Fixed body of a hoist pendant's emergency stop; it guides and latches the knob.

Datum: axis, z 0 on the legend plate, z outward; radii R in mm.
- Panel: z -1.2 to -7.2, hole 22.4 mm, notch 3.2 wide to R12.9; M22 × 1 ring nut behind.
- Knob: bore R12.95, widening below z 11.2 to R14 at z 10.1 and R14.25 at its end, z 8; ceiling z 23.5; travels 7 mm, turns 45°. Post R4.3 with two ribs, R5.7, 2.5 wide, from z 0 up.
- Springs: one 14 mm wide, seated at z 6; one 20 mm wide, seated at z 3, 1.1 mm tang at R9.5 to z -5.
- Lip seal: 23 mm bore, z 11.6 to 15.3.
- Latch slide R7, hooked to the knob; its top stops against this body at z 0 and so keeps the knob on. It has two sprung pawls, 5.2 wide, z -9 to -12, R8.8, noses sloped 35°. Hold them for 1.3 mm, catch them at 3.7 mm, free them by the turn. Keep them in over 7 mm.
- 150 N, 2.2 N m, -25 to +40 °C.
- 30,000 a year.

Thread, catches and stops share one piece, so it has to be strong: flame-retardant glass-filled nylon, injection moulded. Two jaws form the outside thread and the seal's groove.

A cup rises to z 16.5, where the knob's ceiling lands after exactly 7 mm. Its floor has slots that let the ribs turn 45° and then stop them. A key in the panel's notch takes the twist: 2,200 / 12 = 183 N on about 8.7 mm², or 21 MPa.

Two ledges inside the shank stand 0.8 mm inward and are 4.8 mm wide. Their upper sides are 35° ramps, which hold the pawls back for 1.3 mm. Their undersides are square and lie at z -12.7, so the pawls catch at 3.7 mm. Beside the ledges the bore is clear, and a turned pawl can rise there.

The shank ends at z -17.5. After 7 mm the pawls' tops are at z -16, so the bore still covers 1.5 mm of them.

The model, in CadQuery:

```python
"""Stop body."""

from math import atan, cos, degrees, hypot, pi, radians, sin, tan
import cadquery as cq

WIDTH = 78
DRAFT = 0.6
NOTCH_W = 3.2
SHANK_R = 11
LEGEND_T = 1.2
STOP_PANEL, KEY_R, KEY_SHORT = 6, 12.7, 0.5
STOP_NUT_TOP = -LEGEND_T - STOP_PANEL
BEZEL_R = 14.2
BEZEL_H = 3
SHOULDER_R, SHOULDER_TOP = 13.8, 4.2
STOP_STROKE = 7
LATCH_TRAVEL = 3.7
TWIST = 45
FREE_PLAY = 0.2
CUP_R, CUP_BORE, CUP_FLOOR, CEILING, STOP_END, ARBOR_R, STEP_TOP = 12.8, 10.5, 3, 23.5, -17.5, 8.2, 6
POST_R = 4.3
RIB_R = 5.7
RIB_W = 2.5
LIP_Z = (11.4, 15.3)
LIP_ROOT = 11.8
LATCH_R = 7
GUIDE_END = -5.5
POCKET_R, LEDGE_R, LEDGE_W, RAMP = 8.8, 8, 4.8, 35
PAWL_Z = -10.5
PAWL_H = 3
PAWL_LAND = 1.6
COIL_R = 9.4
COIL_WIRE = 1.1
COIL_PITCH = 4.1
TANGS, TANG_BEND, TANG_ANGLE, TANG_SLOT = (8, 2), 1.5, 24, 30
CUP_TOP = CEILING - STOP_STROKE
LEDGE_Z = PAWL_Z + PAWL_H / 2 - LATCH_TRAVEL
CREST_Z = PAWL_Z + PAWL_H / 2 - PAWL_LAND - FREE_PLAY - (POCKET_R - LEDGE_R) / tan(radians(RAMP))


def turned(*profile):
    """A solid of revolution about z from (radius, height) corners."""
    return cq.Workplane("XZ").polyline(profile).close().revolve(360, (0, 0, 0), (0, 1, 0))


def locating_key(nut_top):  # stands in the panel's notch
    bottom = nut_top + KEY_SHORT
    return (
        cq.Workplane("XY")
        .box(NOTCH_W - 0.3, KEY_R + 1 - SHANK_R, -bottom, centered=False)
        .translate((0.15 - NOTCH_W / 2, -KEY_R, bottom))
    )


def tang_tip():
    """Radius and angle of the twist spring's long tang."""
    slope = atan(COIL_PITCH / (2 * pi * COIL_R))
    bend = TANG_BEND * tan(pi / 4 - slope / 2) * cos(slope)
    return hypot(COIL_R, bend), TANG_ANGLE - degrees(atan(bend / COIL_R))


def ledge_ring():  # a ramp above and a square catch below
    wall = POCKET_R + 0.5
    return turned((LEDGE_R, LEDGE_Z), (wall, LEDGE_Z), (wall, CREST_Z + (wall - LEDGE_R) / tan(radians(RAMP))), (LEDGE_R, CREST_Z))


def ramp_shafts():  # the mould reaches the ramps through these
    sides = (
        cq.Workplane("XY", origin=(0, 0, CREST_Z))
        .rect(LEDGE_W + FREE_PLAY, 3 * POCKET_R)
        .extrude(STEP_TOP - CREST_Z, taper=-DRAFT)
    )
    return (
        turned((LATCH_R + 0.15, CREST_Z), (POCKET_R + 0.1, CREST_Z), (POCKET_R + 0.3, STEP_TOP), (LATCH_R - 0.05, STEP_TOP))
        .intersect(sides)
        .cut(ledge_ring())
    )


def tang_slot():  # slot for the twist spring's long tang
    r, start = tang_tip()
    w = (COIL_WIRE + 0.1) / 2

    def polar(radius, angle):
        return radius * cos(radians(angle)), radius * sin(radians(angle))

    x, y = polar(r, TANG_SLOT)
    dx, dy = polar(w, TANG_SLOT + 90)
    return (
        cq.Workplane("XY", origin=(0, 0, CUP_FLOOR - TANGS[0]))
        .transformed(rotate=(0, 0, start))
        .moveTo(r + w, 0)
        .threePointArc(polar(r + w, TANG_SLOT / 2), polar(r + w, TANG_SLOT))
        .threePointArc((x + dx, y + dy), polar(r - w, TANG_SLOT))
        .threePointArc(polar(r - w, TANG_SLOT / 2), (r - w, 0))
        .threePointArc((r, -w), (r + w, 0))
        .close()
        .extrude(TANGS[0], taper=-DRAFT)
    )


body = turned((0, 0), (LATCH_R + 0.15, 0), (LATCH_R + 0.22, GUIDE_END), (POCKET_R, GUIDE_END - 1.5), (POCKET_R + 0.1, STOP_END),
              (SHANK_R, STOP_END), (SHANK_R, 0), (BEZEL_R, 0), (SHOULDER_R, BEZEL_H), (CUP_R, SHOULDER_TOP), (CUP_R, CUP_TOP - 0.5),
              (CUP_R - 0.4, CUP_TOP), (CUP_BORE + 0.15, CUP_TOP), (CUP_BORE, CUP_FLOOR), (ARBOR_R + 0.1, CUP_FLOOR), (ARBOR_R, STEP_TOP), (0, STEP_TOP))

# seal groove
groove = (
    cq.Workplane("XY", origin=(0, 0, LIP_Z[0]))
    .circle(BEZEL_R)
    .circle(LIP_ROOT)
    .extrude(LIP_Z[1] - LIP_Z[0])
)
body = body.cut(groove)

# guides the knob's post, and ends its twist at the ribs
guide = cq.Sketch()
for angle in (0, -TWIST / 2, -TWIST):
    guide = guide.rect(RIB_W + FREE_PLAY, 3 * RIB_R, angle=angle)
guide = guide.circle(RIB_R + 0.25, mode="i").circle(POST_R + 0.25).clean()
body = body.cut(cq.Workplane("XY").placeSketch(guide).extrude(STEP_TOP, taper=-DRAFT))

ledges = ledge_ring().intersect(cq.Workplane("XY").box(LEDGE_W, WIDTH, WIDTH))
body = body.union(ledges).cut(ramp_shafts())
body = body.cut(tang_slot())
body = body.union(locating_key(STOP_NUT_TOP))

result = body
```
